Design the piece that joins a 3 mm steel swing arm to the end of a trainer's drive shaft, and that can be taken off for service. The shaft is 13.9 mm in diameter, with two flats 10.94 apart over its last 19.5 mm. From the shaft's end, the arm's inner face is 17 mm outward, and a bearing bush ends 25 mm inward. The arm has a 19.2 mm hole on the axis and is joined for good. Everything between passes through a 24 mm round opening, which ends 22 mm inward of the shaft's end. A key comes in from the side 12 mm inward of the shaft's end. Each side carries 24.5 N m in a spasm, and both arms must lie in phase. Two per machine make 2,400 a year, for indoor use.

The piece is a sleeve with a flat-sided socket, so I turn it from S355 bar, which welds to the arm. At 22 mm across it has 1 mm of room all round in the opening.

The socket is 11.0 mm across its flats, a 0.06 mm sliding fit, and the flats set the arm's angle. An M5 set screw, 8 mm from the inner end, presses on one flat and takes up the play. The wall there gives it about 5.5 mm of thread.

A push broach can't cut a blind socket. I therefore open the bore to 15 mm beyond the shaft's end, so the broach passes right through. The thinner wall is still ample: where it is thinnest, 19 mm outside and 15 mm inside, 24.5 N m gives 30 MPa.

At the outer end a 19 mm spigot, 2.8 mm long, centres the arm. It stops just short of the arm's outer face, where the weld is ground flush. Being round, it leaves the arm free to turn, so a jig holds the arm to the socket's flats while it is welded.

CAD program (FreeCAD, mm):

```python
"""Hub. The socket opens into a wider bore, so that the broach passes right through.

Z runs outward from the hub's inner end, which lies 20 mm inward of the shaft's end.
BLOCK_Y1, SHAFT_END, ARM_Y and HUB_Y are distances from the machine's middle.
"""

import math
import FreeCAD as App
import Part
from FreeCAD import Vector


def tan(degrees):
    return math.tan(math.radians(degrees))


BLOCK_Y1 = 65
BUSH_ID = 14
JOURNAL_D = BUSH_ID - 0.1
LEAD_IN = 0.5
SHAFT_END = BLOCK_Y1
FLATS_AF, FLATS_L, FLATS_PLAY = 10.94, 19.5, 0.06
ARM_Y = 82
HUB_D, HUB_SPIGOT_D, HUB_SPIGOT_L, HUB_Y, HUB_BORE, SET_SCREW_AT = 22, 19, 2.8, SHAFT_END - FLATS_L - LEAD_IN, 15, 8


def turned(profile):
    """A half section (radius, z), revolved about Z."""
    points = [Vector(x, 0, z) for x, z in profile]
    face = Part.Face(Part.makePolygon(points + points[:1]))
    return face.revolve(Vector(0, 0, 0), Vector(0, 0, 1), 360)


HUB_L = ARM_Y - HUB_Y
SOCKET_D, SOCKET_AF, SOCKET_L, PILOT_D = JOURNAL_D + 2 * FLATS_PLAY, FLATS_AF + FLATS_PLAY, FLATS_L + 1.5, 10.8
SOCKET_MOUTH, HUB_BORE_FROM = SOCKET_D + 2 * LEAD_IN, SOCKET_L + (HUB_BORE - PILOT_D) / 2 / tan(59)

r, spigot, pilot, c, end = HUB_D / 2, HUB_SPIGOT_D / 2, PILOT_D / 2, LEAD_IN, HUB_L + HUB_SPIGOT_L
hub = turned([
    (r - c, 0), (r, c), (r, HUB_L), (spigot, HUB_L), (spigot, end - c), (spigot - c, end), (HUB_BORE / 2, end),
    (HUB_BORE / 2, HUB_BORE_FROM), (pilot, SOCKET_L), (pilot, SOCKET_MOUTH / 2 - pilot), (SOCKET_MOUTH / 2, 0),
])
socket = Part.makeCylinder(SOCKET_D / 2, end).common(
    Part.makeBox(HUB_D, SOCKET_AF, end, Vector(-HUB_D / 2, -SOCKET_AF / 2, 0)))
hub = hub.cut(socket)
hub = hub.cut(Part.makeCylinder(5 / 2, r, Vector(0, r, SET_SCREW_AT), Vector(0, -1, 0)))

result = hub.removeSplitter()
Part.show(result)
```
